Each arm of a spraying drone folds sideways. Design the body-side half of the fold; 1,800 a year.

Datum: the split between the halves, on the arm's axis; x outwards, z up.
- Inner arm: round spigot, 37.8 mm, from x = -70 to -31, with an M3 thread in each side at x = -48.
- Outer half: 45.94 mm nose; tongue 12 mm thick, turning 115 degrees about a vertical 4 mm pin at y = 15.5; keyway 8 mm wide and 4.5 mm deep on the -y side.
- Locking sleeve: M48 × 1.5 internal thread from x = -23 to -12, then a 46 mm bore over both noses. Its 48.6 mm mouth, at x = -27 to -23, squeezes a 46 × 1.5 O-ring. Its outer lip pulls on a 45 degree cone behind the outer half's nose, which presses the two halves together at the split. It comes off outwards.
- Wires in a 12 mm braid pass through, centred near y = -4.5.
- Load when locked: 54 N m, bending upwards.
- Spray and fertiliser.

Almost every working surface here is round and concentric, so I turn the part from 6061-T6, then mill the fork, flats and slit, and anodise it against fertiliser.

The nose is 45.94 mm, 0.06 mm under the sleeve's bore. The sleeve can then splice both halves, and its pull holds their faces together against the 54 N m, which spares the pin. Behind the nose come the thread and a 46 mm groove; the ring has 1.3 mm of room for its 1.5 mm cord and is squeezed 13%.

Two ears hold the pin above and below a 12.1 mm slot for the tongue. A slanted face beside them stops the fold. Opposite the pin, a 7.96 mm key keeps the outer half from rolling. The wire passage is D-shaped, open from y = -18.5 to 5, which leaves solid metal round the pin.

The 38 mm socket leaves a bond gap on the spigot. A slit with two M3 pinch screws closes it, and two side screws secure it.

CAD program (CadQuery, mm):

```python
"""Inner hinge."""

from math import cos, radians, sin, tan
import cadquery as cq

CLEAR = {3: 3.4, 4: 4.5, 5: 5.5, 6: 6.6}
FOLD_ANGLE = 115
PIN_Y, PIN_D, PIN_L = 15.5, 4, 26  # the pin is loose in the tongue, so that the locked faces carry the arm
KNUCKLE_R, KNUCKLE_FILLET, KNUCKLE_ROOM, TONGUE_W, TONGUE_PLAY = 5.5, 3.2, 8.3, 12, 0.1
KEY_W = 7.96
KEY_H = 4
KEY_LEAD = 0.5
NOSE_D, WAY_D, WAY_FLAT, WAY_L = 45.94, 37, 5, 11
THREAD_D = 48
THREAD_X0 = -23
THREAD_X1 = -14
COLLAR_X, COLLAR_W, COLLAR_BORE, COLLAR_DEPTH = -70, 42, 38, 40
LUG_L, LUG_W, LUG_Z, SLIT_W, SLIT_L = 18, 12, -28, 2, 20
PINCH_X, PINCH_Z, SIDE_SCREW_X = (-65.5, -57), -24.7, -48
RING_D = 46
RING_GROOVE = 2.4
SLEEVE_X0 = -27


def revolved(points):
    """The solid of a half section (x, r) about x."""
    return cq.Workplane("XZ").polyline(points).close().revolve(360, (0, 0, 0), (1, 0, 0))


def knuckle(way, ear, reach):
    """What one half of the fold may fill, up to reach above and below the middle; way is -1 for the inner half and 1 for the outer."""
    slope = radians(90 - FOLD_ANGLE / 2)
    base = cq.Workplane("XY", origin=(0, PIN_Y, -reach))
    body = base.polyline([(0, 0), (0, -60), (way * 90, -60), (way * 90, 90 * tan(slope))]).close().extrude(2 * reach)
    if not ear:
        return body.cut(base.circle(KNUCKLE_ROOM).extrude(2 * reach))
    corners = cq.selectors.NearestToPointSelector((0, PIN_Y - KNUCKLE_R, 0)) + cq.selectors.NearestToPointSelector(
        (way * KNUCKLE_R * cos(slope), PIN_Y + KNUCKLE_R * sin(slope), 0)
    )
    return body.union(base.circle(KNUCKLE_R).extrude(2 * reach)).edges("|Z").edges(corners).fillet(KNUCKLE_FILLET)


def cable_way():
    return (
        cq.Workplane("YZ", origin=(-WAY_L, 0, 0))
        .circle(WAY_D / 2)
        .extrude(2 * WAY_L)
        .cut(cq.Workplane("XY", origin=(0, WAY_FLAT, 0)).box(4 * WAY_L, WAY_D, 2 * WAY_D, centered=(True, False, True)))
        .edges("|X and >Y")
        .fillet(5.5)
    )


def inner_nose():
    """The land under the sleeve's mouth, the O-ring's groove, the thread and the nose."""
    groove, crest = THREAD_X0 - RING_GROOVE, THREAD_D / 2
    return [(SLEEVE_X0, crest), (groove, crest), (groove, RING_D / 2), (THREAD_X0, RING_D / 2), (THREAD_X0, crest), (THREAD_X1 - 1, crest),
            (THREAD_X1, NOSE_D / 2), (KNUCKLE_R, NOSE_D / 2)]


def inner_socket():
    """The bore for the inner arm, and the hollow behind it."""
    bore, floor = COLLAR_BORE / 2, COLLAR_X + COLLAR_DEPTH
    return [(-WAY_L, 0), (-WAY_L, WAY_D / 2), (floor, WAY_D / 2), (floor, bore), (COLLAR_X + 0.5, bore), (COLLAR_X, bore + 0.5)]


key = (
    cq.Workplane("XZ")
    .center(KEY_H / 2, 0)
    .rect(KEY_H, KEY_W)
    .extrude(NOSE_D)
    .edges("|Y and >X")
    .chamfer(KEY_LEAD)
)
room = knuckle(-1, False, 40).union(knuckle(-1, True, PIN_L / 2)).union(key)

# a regular octagon, with flats at the top, the bottom and the sides
collar = (
    cq.Workplane("YZ", origin=(COLLAR_X, 0, 0))
    .rect(COLLAR_W, COLLAR_W)
    .extrude(SLEEVE_X0 - COLLAR_X)
    .edges("|X")
    .chamfer(COLLAR_W / 2 * (1 - tan(radians(22.5))))
)
lug = cq.Workplane("XY", origin=(COLLAR_X, 0, LUG_Z)).box(LUG_L, LUG_W, 8, centered=(False, True, False))
fork = cq.Workplane("XY", origin=(-KNUCKLE_ROOM, 0, 0)).box(20, 30, TONGUE_W + TONGUE_PLAY, centered=(False, False, True))
slit = cq.Workplane("XY", origin=(COLLAR_X, 0, LUG_Z)).slot2D(2 * SLIT_L, SLIT_W).extrude(12)
pin = cq.Workplane("XY", origin=(0, PIN_Y, -PIN_L / 2)).circle(PIN_D / 2).extrude(PIN_L)
side_screw = cq.Workplane("XZ", origin=(SIDE_SCREW_X, COLLAR_W / 2, 0)).circle(CLEAR[3] / 2).extrude(COLLAR_W)
pinch = [(x, 0) for x in PINCH_X]
pinch_thread = cq.Workplane("XZ", origin=(0, LUG_W / 2, PINCH_Z)).pushPoints(pinch).circle(3 / 2).extrude(LUG_W)
pinch_clear = cq.Workplane("XZ", origin=(0, 0, PINCH_Z)).pushPoints(pinch).circle(CLEAR[3] / 2).extrude(LUG_W / 2)

half = (
    revolved([(SLEEVE_X0, 0), *inner_nose(), (KNUCKLE_R, 0)])
    .union(collar)
    .union(lug)
    .intersect(room)
    .cut(revolved([(COLLAR_X, 0), *inner_socket()]))
    .cut(cable_way())
    .cut(fork)
    .cut(slit)
    .cut(pin)
    .cut(side_screw)
    .cut(pinch_thread)
    .cut(pinch_clear)
)

result = half
```
